An excavator grapple's wide jaw straddles the body and swings through 66 degrees on a pin. On each side of the body one of these parts carries the pin's bush in a body plate.

Datum: the plate's outer face; the plate is 15 mm thick.

- Bush: 50.08 mm outside, 50 mm long, pressed in from outside. It must not creep inward.
- Pin: 39.8 mm, passing right through.
- The jaw's thrust face, 75 mm across, turns 7.5 mm outside the datum. A 2 mm shim and 0.5 mm of play belong in between.
- Load: up to 37 kN across the pin, in any direction.
- The two bushes of a body must share one axis.
- Mud and water; greased through the pin. 400 a year.

A 15 mm plate is too thin to hold a 50 mm bush, so a turned boss of S355 goes through it and is welded in.

The body is 75 mm across, which leaves 12.5 mm of wall round the press fit. A rim of 85 mm, 5 mm thick, lies against the plate's outer face. It sets the depth and brings the boss's face to 5 mm, where shim and play fit.

The finished seat is 50 mm wide and 50 deep. Behind it the bore narrows to 45 mm for the last 5 mm: the bush stops there, and the pin still passes freely.

The bush's middle lies 12.5 mm inside the plate's, so the welds also take 37 × 12.5 / 1,000 = 0.46 kN·m.

Welding pulls the bores out of line. The seats are therefore finished in one line-boring afterwards. Turned to 50 mm before welding, they would leave nothing to bore, so the program draws the boss as it goes to the welder: its seat is 47 mm wide, with 1.5 mm of metal all round. The chamfer at its mouth is 2.5 mm, of which the boring leaves 1 mm to lead the bush in.

The part in build123d (millimetres):

```python
"""Bush boss, as turned for welding. z = 0 is its outer face, 5 mm outside the plate's outer face; z points outward."""

from collections import namedtuple
from math import radians, tan
from build123d import *

Turned = namedtuple("Turned", "outside inside grooves grooves_in recesses", defaults=((), (), (), ()))
SIDE_T = 15
LEAD_IN = 1
BUSH_SEAT = 50  # once line-bored
BORING_STOCK = 1.5  # metal all round the seat, for line-boring after welding
TURNED_SEAT = BUSH_SEAT - 2 * BORING_STOCK
BUSH_L = 50
EYE_D = 75
THRUST_T, SHIM_T, END_PLAY = 2.5, 2, 0.5
RECESS_W, RECESS_RAMP = 9, 20  # floor width and ramp angle of turned recesses; this part has none
WIDE_Y = 160
JAW_BOSS_D = 85
BODY_Y = 135
BUSH_BOSS_Y, BUSH_BOSS_L = WIDE_Y - THRUST_T - SHIM_T - END_PLAY, 55
BUSH_STOP, BUSH_BOSS_RIM = 45, BUSH_BOSS_Y - BODY_Y - SIDE_T
BUSH_BOSS = Turned([(EYE_D, -BUSH_BOSS_L, LEAD_IN), (EYE_D, -BUSH_BOSS_RIM), (JAW_BOSS_D, -BUSH_BOSS_RIM), (JAW_BOSS_D, 0, 1)],
                   [(BUSH_STOP, -BUSH_BOSS_L, 1), (BUSH_STOP, -BUSH_L), (TURNED_SEAT, -BUSH_L), (TURNED_SEAT, 0, LEAD_IN + BORING_STOCK)])


def aim(at, way, across=None):
    """The place at a point whose z looks along way, and whose x along across."""
    return Plane(at, x_dir=across, z_dir=way).location


def contours(shape):
    """Outside and inside of a turned shape as (radius, z), with their chamfers."""
    inside = shape.inside or [(0, shape.outside[0][1]), (0, shape.outside[-1][1])]
    loop = [*shape.outside, *reversed(inside)]
    corners = [Vector(point[0] / 2, point[1]) for point in loop]
    sides = [], []
    for k, (point, corner) in enumerate(zip(loop, corners)):
        neighbours = corners[k - 1], corners[(k + 1) % len(loop)]
        cut = [corner + (other - corner).normalized() * point[2] for other in neighbours] if len(point) == 3 else [corner]
        sides[k >= len(shape.outside)].extend((p.X, p.Y) for p in cut)
    return sides[0], sides[1][::-1]


def recess_outline(face, floor, z):
    """As (radius, z), with z rising."""
    half, ramp = RECESS_W / 2, abs(face - floor) / 2 / tan(radians(RECESS_RAMP))
    return [(face / 2, z - half - ramp), (floor / 2, z - half), (floor / 2, z + half), (face / 2, z + half + ramp)]


def half_section(shape):
    outside, inside = contours(shape)
    rim = max(r for r, z in outside)
    with BuildSketch(Plane.XZ) as sketch:
        Polygon(*outside, *reversed(inside), align=None)
        for grooves, mouth in ((shape.grooves, rim), (shape.grooves_in, 0)):
            for d, z0, z1 in grooves:
                with Locations(((d / 2 + mouth) / 2, (z0 + z1) / 2)):
                    Rectangle(abs(d / 2 - mouth), z1 - z0, mode=Mode.SUBTRACT)
        for recess in shape.recesses:
            Polygon(*recess_outline(*recess), align=None, mode=Mode.SUBTRACT)
    return sketch.sketch


def drill(holes):
    cutters = []
    for hole in holes:
        tip = hole.depth + hole.d / 2 / tan(radians(hole.point / 2))
        mouth = [(hole.tap / 2, 0), (hole.tap / 2, hole.thread), (hole.d / 2, hole.thread)] if hole.tap else [(hole.d / 2, 0)]
        section = Wire.make_polygon([(r, 0, z) for r, z in dict.fromkeys([(0, 0), *mouth, (hole.d / 2, hole.depth), (0, tip)])])
        cutters.append(aim(hole.at, hole.along) * Solid.revolve(Face(section), 360, Axis.Z))
    if cutters:
        add(cutters, mode=Mode.SUBTRACT)


shape = BUSH_BOSS
holes = ()

with BuildPart() as piece:
    revolve(half_section(shape), Axis.Z)
    drill(holes)

result = piece.part
```
